A small gearmotor in a haptic glove turns a nut beside it, at the same speed. This is the gear on the motor's shaft.

- Mating gear: bronze, module 0.5, 21 teeth, 20 degree pressure angle, 3 mm wide. Its axis is 10.55 mm from the shaft's, and its teeth begin 1.8 mm ahead of the motor's face.
- Shaft: 3 mm, 10 mm long, with a flat 1 mm from its axis that starts 2 mm from the motor's face.
- Torque: up to 34 N mm, in both directions, and up to 1,000 rpm.
- Ahead of the teeth, the case leaves a round room of 7.8 mm, which ends 9.2 mm from the motor's face.
- The motor must be replaceable, so the gear has to come off its shaft.
- Low weight matters, as the drive is worn on the hand.
- 750 a year.

Equal speed fixes 21 teeth of module 0.5. The tooth force is small: 34 N mm / 5.25 mm = 6.5 N, or roughly 13 MPa at the root of a 3 mm wide tooth. Aluminium 7075-T6 carries that easily, and the gear weighs about 1 g.

The blank is turned and its bore reamed to 3.02 mm in one chucking. The teeth are then hobbed on that bore, so they run true to the shaft.

A 7 mm hub, 4 mm long, stands ahead of the teeth. It lies below their 9.25 mm root circle, so the hob runs out freely, and it fits the case's room. An M2 set screw in the hub, 5 mm from the gear's rear face, bears on the shaft's flat. It drives in both directions and lets the gear come off. The hub gives it 2 mm of thread, five turns, and a 2.5 mm screw ends flush.

The model, in CadQuery:

```python
"""Pinion. Z runs away from the motor, from the gear's rear face, which is 1.8 mm ahead of the motor's face."""

import math
import cadquery as cq

SLIP_BORE = 3.02
MODULE = 0.5
TEETH = 21
PRESSURE = 20
BACKLASH = 0.04
GEAR_W = 3
GEAR_D = MODULE * (TEETH + 2)
PINION_HUB, PINION_LENGTH, SET_SCREW_Z, SET_SCREW = 7, 7, 5, (2, 2.5)


def polar(r, degrees):
    return r * math.cos(math.radians(degrees)), r * math.sin(math.radians(degrees))


def gear_outline():
    """Involute teeth; one points along x."""
    pitch_r = MODULE * TEETH / 2
    root_r, base_r = pitch_r - 1.25 * MODULE, pitch_r * math.cos(math.radians(PRESSURE))

    def involute(r):
        angle = math.acos(min(base_r / r, 1))
        return math.tan(angle) - angle

    def half(r):
        return math.degrees(math.pi / (2 * TEETH) - BACKLASH / (2 * pitch_r) + involute(pitch_r) - involute(r))

    radii = (root_r, pitch_r, GEAR_D / 2)
    outline = cq.Workplane("XY").moveTo(*polar(root_r, -half(root_r)))
    for k in range(TEETH):
        mid = k * 360 / TEETH
        rising, falling = ([polar(r, mid + way * half(r)) for r in radii] for way in (-1, 1))
        if k > 0:
            outline = outline.lineTo(*rising[0])
        outline = (
            outline.threePointArc(rising[1], rising[2])
            .lineTo(*falling[2])
            .threePointArc(falling[1], falling[0])
        )
    return outline.close()


def make_pinion():
    set_screw = cq.Workplane("YZ", origin=(0, 0, SET_SCREW_Z)).circle(SET_SCREW[0] / 2).extrude(PINION_HUB)
    hub = cq.Workplane("XY").workplane(offset=GEAR_W).circle(PINION_HUB / 2).extrude(PINION_LENGTH - GEAR_W)
    bore = cq.Workplane("XY").circle(SLIP_BORE / 2).extrude(PINION_LENGTH)
    return gear_outline().extrude(GEAR_W).union(hub).cut(bore).cut(set_screw)


result = make_pinion()
```
